- Front half of a toy robot's hollow claw arm; a child turns the arm all round by hand.
- Datum: the shoulder axis where the arm's inner face bears on an 11 mm sleeve; positions (outward, height) with the arm hanging, mm. A rear half meets in the plane through the axis.
- A shoulder hub passes the inner face: a 5.2 square neck standing on its corner, 1.8 long, then a head 9.2 across and 1.5 thick. The arm must turn with it.
- One blue insert forms lens and prongs: lens 7 across at (9, -27.3), reaching 8 forward; two prongs, 3.6 wide and 4.4 thick, leave downward at height -36, centred 6.5 either side of the lens.
- Rear half's round pockets: 5.05 across, 2 deep, at (10.5, -0.5), (9.5, -14). A 2.3 x 8 tapping screw passes through each, its head seated 3.4 behind the seam.
- Arm raised, the body's side lies 3.3 inside the inner face, 36 from the axis.
- Pull of 70 N; 100,000 a year.

A hollow arm that traps a hub and an insert has to be split. This half is a grey ABS moulding with walls of mostly 1.4 to 1.8 mm, drawn straight forward.

At the shoulder it has half of a 5.4 mm square hole set on its corner. The seat is then a V: it leaves the mould without a slide, and the closed halves turn the hub without slip. The 1.8 mm face behind it holds the hub's head against a pull.

The forearm widens downward round the insert. A 7.2 mm hole shows the lens, and two notches in the lower edge let the prongs out with 0.1 mm of play, so the insert needs no fastener of its own.

Two screw bosses run 2 mm past the seam into the rear half's pockets and line up the halves. The screws come from behind, which keeps the front clean. There a disc, three ribs and a grooved shoulder block give the look of machinery. At its lower end the forearm comes 1.3 mm inside the inner face, which still clears the body with the arm raised.

The room inside follows the outside. Sharp front edges would thin the wall to 0.3 mm in the shoulder block's groove and 0.8 mm along the rounded upper arm. So the room is bevelled by 1.8 mm under the block and rounded to 2 mm in the arm, which leaves at least 1.4 mm. Only the edge along the inner face stays sharp, because the hub's head comes within 0.4 mm of the room's front there.

Behind the disc, a room only as deep as the upper arm's 4.8 mm would leave a front 3.2 mm thick, about twice the walls round it, and 4 mm at its raised button, and it would sink. There the room is 6.8 mm deep and 11 mm across, which brings the front to 1.2 mm, and to 2 mm at the button. It is that wide right from the seam, so the mould's core draws straight out. The boss's screw hole ends level with it, 1.5 mm deeper than the other boss's, so that no solid lump is left at its foot.

CAD program (build123d, mm):

```python
"""Claw front.

x runs outward from the middle of the body, so the arm's inner face is at x = 50.5. The shoulder axis is y = z = 0, and the front is -y.
"""

from functools import cache
from math import radians, tan
from build123d import *

THIN = 1.5
DRAFT, PIN_DRAFT, LEAD_IN = 1, 0.6, 0.3
PLAY, GAP = 0.25, 0.1  # running fits; seams
PILOT_D = 1.8
CLEAR_D = 2.6
BOSS_D = 4.8
WELL_D = 4.9
SCREW_L = 8
GRIP, PILOT_DEPTH = SCREW_L - THIN, SCREW_L - THIN + 0.8
ARM_X = 50.5
ARM_WALL = 1.4
ARM_FACE = 1.8
ARM_SPIGOT = 2
CLAW_COLLAR, CLAW_DISC, CLAW_BUTTON = (19.5, 1.4), (61, -0.5, 14.4, 8), 7.8
DISC_ROOM = (11, 6.8)  # the room behind the disc: its width, and its depth from the seam
CLAW_BLOCK = [(51.5, 7.4), (58.5, 7.4), (58.5, -7.6), (51.5, -7.6)]
CLAW_UPPER = [(52.6, -2), (67.4, -2), (67.4, -20), (52.6, -20)]
CLAW_FORE = [(51.7, -19), (68.3, -19), (69.6, -35.8), (49.2, -35.8)]
CLAW_RIBS = (-10.4, -13.5, -16.6)
CLAW_LENS = (59.5, -27.3, 7)
CLAW_SCREWS = [CLAW_DISC[:2], (60, -14)]
PRONG = [(4.7, -33), (8.3, -33), (8.3, -36), (10.6, -36), (11.5, -38.6), (8.6, -46.8), (6.2, -46.8), (5.2, -43)]
PRONG_T = 4.4
NECK = 5.2


def slope(angle):
    return tan(radians(angle))


def bore(x, z, y0, y1, d):
    """A plain cylinder along y."""
    return Solid.make_cylinder(d / 2, abs(y1 - y0), Plane((x, y0, z), z_dir=(0, y1 - y0, 0)))


def cone(x, z, y0, y1, d0, d1):
    return Solid.make_cone(d0 / 2, d1 / 2, abs(y1 - y0), Plane((x, y0, z), z_dir=(0, y1 - y0, 0)))


def post(x, z, root, tip, d):
    """A drafted post along y, d across at its tip."""
    return cone(x, z, tip, root, d, d + 2 * abs(root - tip) * slope(PIN_DRAFT))


def lead_in(x, z, mouth, floor, d):
    return cone(x, z, mouth, mouth + (LEAD_IN if floor > mouth else -LEAD_IN), d + 2 * LEAD_IN + 0.1, d - 0.1)


def cored_hole(x, z, mouth, floor, d):
    """A drafted hole along y with a lead-in, d across at its floor."""
    return post(x, z, mouth, floor, d).fuse(lead_in(x, z, mouth, floor, d + 2 * abs(floor - mouth) * slope(PIN_DRAFT)))


def pilot_hole(x, z, mouth, floor, d=PILOT_D):
    """A cored hole for a tapping screw, d across in the middle of the screw's grip."""
    return cored_hole(x, z, mouth, floor, d - (2 * abs(floor - mouth) - GRIP) * slope(PIN_DRAFT))


def rectangle(x0, x1, z0, z1, r=0):
    return polygon([(x0, z0), (x1, z0), (x1, z1), (x0, z1)], r)


def polygon(points, r=0):
    face = Face(Wire.make_polygon(points))
    face = face if face.normal_at().Z > 0 else Face(Wire.make_polygon(points[::-1]))
    return face.fillet_2d(r, face.vertices()) if r else face


def prism(face, root, tip, draft=DRAFT):
    """A sketch in x and z, drawn out along y from root to tip and narrowing by the draft."""
    way = (0, 0, abs(tip - root))
    solid = Solid.extrude_taper(face, way, draft) if draft else Solid.extrude(face, way)
    solid = solid if tip < root else solid.mirror(Plane.XY)
    return solid.transform_shape(Plane.XZ.offset(-root).reverse_transform)


def box(x0, x1, y0, y1, z0, z1):
    return Solid.make_box(x1 - x0, y1 - y0, z1 - z0, Plane((x0, y0, z0)))


def shoulder_face(side, wall):
    """The flat that faces the shell; it falls away from the seam by the draft."""
    return Plane((side * (ARM_X + wall), 0, 0), z_dir=(side, slope(PIN_DRAFT), 0))


def collar(side, size):
    d, width = size
    with BuildPart() as disc:
        with Locations(Plane.YZ.offset(side * (ARM_X + width / 2 - 0.5))):
            Cylinder(d / 2, width + 1)
        fillet(disc.edges().filter_by(GeomType.CIRCLE).sort_by(Axis.X)[-1 if side > 0 else 0], width * 0.6)
    return disc.part


def slab(points, depth, edge):
    """A drafted block on the seam of an arm, with rounded edges."""
    with BuildPart() as block:
        add(prism(polygon(points), 0, -depth, 1.5))
        fillet(block.faces().sort_by(Axis.Y)[0].edges().filter_by(lambda e: abs((e % 0).Z) > 0.9), edge)
    return block.part


@cache
def claw_form():
    """The front half of the claw arm: shoulder block, disc, ribbed upper arm and forearm."""
    x, z, d, depth = CLAW_DISC
    (x0, _), (x1, _) = CLAW_UPPER[:2]
    with BuildPart() as form:
        add(post(x, z, 0, -depth, d))
        fillet(form.edges().filter_by(GeomType.CIRCLE).sort_by(Axis.Y)[0], 0.8)
        add(post(x, z, 1 - depth, -depth - 0.8, CLAW_BUTTON))
        add(box(x - 5, x + 5, -depth - 1, -depth - 0.1, z - 0.6, z + 0.6), mode=Mode.SUBTRACT)
        add(claw_block())
        add(slab(CLAW_UPPER, 6.6, 3.5))
        for rib in CLAW_RIBS:
            with BuildPart():
                add(slab([(x0 - 0.9, rib + 1), (x1 + 0.9, rib + 1), (x1 + 0.9, rib - 1), (x0 - 0.9, rib - 1)], 7.5, 4.2))
        add(collar(1, CLAW_COLLAR))
        split(bisect_by=shoulder_face(1, 0))
        add(slab(CLAW_FORE, 8, 4.5))
        add(box(40, 80, 0, 20, -50, 20), mode=Mode.SUBTRACT)
    return form.part


def claw_block():
    """The eight-sided shoulder block, with a groove round it."""
    (x0, top), (x1, _), (_, bottom), _ = CLAW_BLOCK
    with BuildPart() as block:
        for start, end, inset in ((x0, 53.6, 0), (x0, x1 - 1, 0.5), (54.4, x1, 0)):
            with BuildSketch(Plane.YZ.offset(start)) as section:
                Polygon((0, top - inset), (-4, top - inset - 0.1), (inset - 7, top - 3.2), (inset - 7, bottom + 3.2), (-4, bottom + inset + 0.1), (0, bottom + inset), align=None)
            extrude(section.sketch, end - start, dir=(1, 0, 0))
    return block.part


@cache
def claw_room():
    """Room for the hub's head, bevelled like the shoulder block, then behind the disc, in the upper arm and in the forearm."""
    with BuildPart() as room:
        add(prism(rectangle(ARM_X + ARM_FACE, 57, -5.6, 5.4), 0, -5, PIN_DRAFT))
        chamfer(room.faces().sort_by(Axis.Y)[0].edges().filter_by(lambda e: abs((e % 0).X) > 0.9), 1.8)
        add(post(*CLAW_DISC[:2], 0, -DISC_ROOM[1], DISC_ROOM[0]))
        add(slab([(54, -2), (66, -2), (66, -22), (54, -22)], 4.8, 2))
        add(slab([(53.2, -20.5), (66.9, -20.5), (68, -34.3), (50.9, -34.3)], 6.5, 3.2))
    return room.part


def neck_seat(side):
    """The square hole, set on its corner, that holds an arm hub's neck."""
    face = Face.make_rect(NECK + 2 * GAP, NECK + 2 * GAP, Plane.YZ.offset(side * (ARM_X - 1))).rotate(Axis.X, 45)
    return Solid.extrude(face, (side * (ARM_FACE + 2), 0, 0))


def arm_half(outside, room, side, screws, front):
    """A hollow half of an arm. The front one has bosses, the back one wells with a seat for each boss."""
    with BuildPart() as half:
        add(outside)
        with BuildPart(mode=Mode.SUBTRACT):
            add(room)
            add([post(x, z, -15, 0, BOSS_D if front else WELL_D + 2.6) for x, z in screws], mode=Mode.SUBTRACT)
        add(neck_seat(side), mode=Mode.SUBTRACT)
        for x, z in screws:
            if front:
                add(bore(x, z, 0, ARM_SPIGOT, BOSS_D))
                floor = -DISC_ROOM[1] if (x, z) == CLAW_DISC[:2] else ARM_SPIGOT - PILOT_DEPTH  # leaves no lump behind the disc
                add(pilot_hole(x, z, ARM_SPIGOT, floor), mode=Mode.SUBTRACT)
            else:
                add([bore(x, z, 1, -ARM_SPIGOT, BOSS_D + PLAY), bore(x, z, 0, -5, CLEAR_D), post(x, z, -15, -ARM_SPIGOT - ARM_WALL, WELL_D)], mode=Mode.SUBTRACT)
    return half.part


def prong_notches():
    x = CLAW_LENS[0]
    return [box(*sorted((x + side * (PRONG[0][0] - GAP), x + side * (PRONG[1][0] + GAP))), -PRONG_T / 2 - GAP, PRONG_T / 2 + GAP, -37, -33) for side in (-1, 1)]


x, z, d = CLAW_LENS
with BuildPart() as half:
    add(arm_half(claw_form(), claw_room(), 1, CLAW_SCREWS, True))
    add([bore(x, z, -3, -10, d + 0.2), *prong_notches()], mode=Mode.SUBTRACT)

result = half.part
```
